Lower end of a spring balancer on a robot: it joins the pulling rod to a pin on the frame. Datum: the pin's axis and the middle of the bearing.

- Sealed spherical roller bearing, 40 × 80 × 28, on the pin. Its inner ring is clamped on the pin; its outer ring needs a seat that it enters from the side away from the frame.
- The frame's face is 28 mm from the middle on one side. On the other, a 96 mm cap begins at 24 mm.
- Rod: steel, 50 across, square end 62 mm above the pin's axis. It slides in a bush that comes down to 81 mm, so the joint must end below that.
- Pull: up to 13 kN, repeated with every stroke.
- Dusty hall.
- 200 a year.

An eye with a stub is a natural casting, and the rod has to be joined without a bulky thread, so I choose cast steel, which can be friction-welded to it. Only one face and the bearing's seat are milled.

The eye is 108 across and 44 wide. That leaves 6 mm to the frame and 2 mm to the cap. The seat is 79.98 and 36 deep from the outer face, which centres the 28 mm bearing; a 72 mm bore beyond it leaves a step for the outer ring.

Beside the bearing the ring has 14 mm of wall. Both sides together are about 1,300 mm², so 13 kN gives 10 MPa. The stub is 43 across, within the eye's width, and ends at 62 mm. The weld then stays 19 mm short of the bush. Draft of 1.5° runs both ways from the middle.

CAD program (CadQuery, mm):

```python
"""Balancer eye."""

import math
import cadquery as cq

DRAFT = 1.5
SNUG = 0.02  # bearing rings on m5 shafts and in N7 seats
LEAD = 1  # lead-in chamfer

EYE_BORE = 80
EYE_RING = 28
EYE_W = 44
EYE_D = 108

PISTON_ROD_FOOT = 62

half = EYE_W / 2
root_radius = EYE_D / 2 + half * math.tan(math.radians(DRAFT))

# the eye ring, drafted to both sides from its middle
eye_ring = (
    cq.Workplane("XY")
    .polyline([(0, -half), (EYE_D / 2, -half), (root_radius, 0), (EYE_D / 2, half), (0, half)])
    .close()
    .revolve(360, (0, 0), (0, 1))
)

# the foot for the piston rod
rod_foot = (
    cq.Workplane("XZ")
    .polyline([(0, 42), (19, 42), (21.5, 57), (21.5, PISTON_ROD_FOOT), (0, PISTON_ROD_FOOT)])
    .close()
    .revolve(360, (0, 0), (0, 1))
)

# The seat of a spherical roller bearing in the middle of an eye, entered from the left.
result = (
    eye_ring.union(rod_foot)
    .faces(">Y")
    .workplane(origin=(0, 0, 0))
    .cboreHole(72, EYE_BORE - SNUG, half + EYE_RING / 2)
    .faces(">Y")
    .edges(cq.selectors.RadiusNthSelector(0))
    .chamfer(LEAD)
)
```
